A small geared motor raises and lowers the sample carrier of a gel instrument by 10 mm, through this part. The motor's 6 mm shaft has a flat 0.5 mm deep and reaches 19 mm from the gearbox face; the flat starts 4 mm out, and screw heads take up the first 4 mm round the shaft. Above it lies the flat underside of a stainless yoke, 14 mm deep, centred 13.5 mm from the gearbox face. At mid-stroke the yoke is 16 mm above the shaft's axis. Springs and weight press it down with up to 19 N. The motor turns slowly, stops anywhere, and gives 400 N mm. No grease is allowed near the gels. Make 400 a year.

Without grease, the surface that slides on the stainless yoke has to run dry, so I choose acetal. A round disc on an offset bore gives a smooth rise under a flat follower: 32 mm diameter puts the yoke at 16 mm at mid-stroke, and 5 mm of offset moves it 5 mm each way. With dry friction of 0.2 the torque is at most 19 x (5 + 0.2 x 21) = 175 N mm, under half of what the motor has.

The disc is milled, since bore and rim have different centres. It is 9 mm thick and sits from 9 to 18 mm along the shaft, in the middle of the yoke and clear of the screw heads. An M3 set screw bears on the flat. It goes through the thin side, where there are 8 mm between bore and rim, so an 8 mm screw reaches the flat and still ends 0.5 mm below the running surface.

The model, in build123d:

```python
"""Cam. The shaft's axis is z; z = 0 is the cam's face toward the motor, 9 mm from the gearbox face."""

from math import radians, tan
from build123d import *

DRAFT = 1
CAM_R, CAM_W, THROW, SHAFT_D = 16, 9, 5, 6
CUT = Mode.SUBTRACT
XY = Plane.XY
SIDE = Plane.YZ


def lean(height, angle=DRAFT):
    return abs(height) * tan(radians(angle))


def posts(spots, d, z0, z1, taper=0, mode=Mode.ADD, plane=XY):
    """Round posts that narrow by taper on their way from z0 to z1."""
    with Locations(*seats(plane, spots, z0, z1 < z0)):
        low = (Align.CENTER, Align.CENTER, Align.MIN)
        if taper:
            Cone(d / 2, d / 2 - lean(z1 - z0, taper), abs(z1 - z0), align=low, mode=mode)
        else:
            Cylinder(d / 2, abs(z1 - z0), align=low, mode=mode)


def holes(spots, d, z0, z1, plane=XY, taper=0):
    posts(spots, d, z0, z1, taper, CUT, plane)


def drilled(rows):
    """Holes that are drilled afterwards, in a jig."""
    for row in rows:
        holes(*row)


def seats(plane, spots, z=0, flipped=False):
    return [plane.location * Pos(x, y, z) * Rot(180 * flipped, 0, 0) for x, y in spots]


SET_SCREW_HOLES = [([(0, CAM_W / 2)], 3, CAM_R - THROW, 2, SIDE)]

with BuildPart() as p:
    posts([(-THROW, 0)], 2 * CAM_R, 0, CAM_W)
    holes([(0, 0)], SHAFT_D, 0, CAM_W)
    drilled(SET_SCREW_HOLES)

result = p.part
```
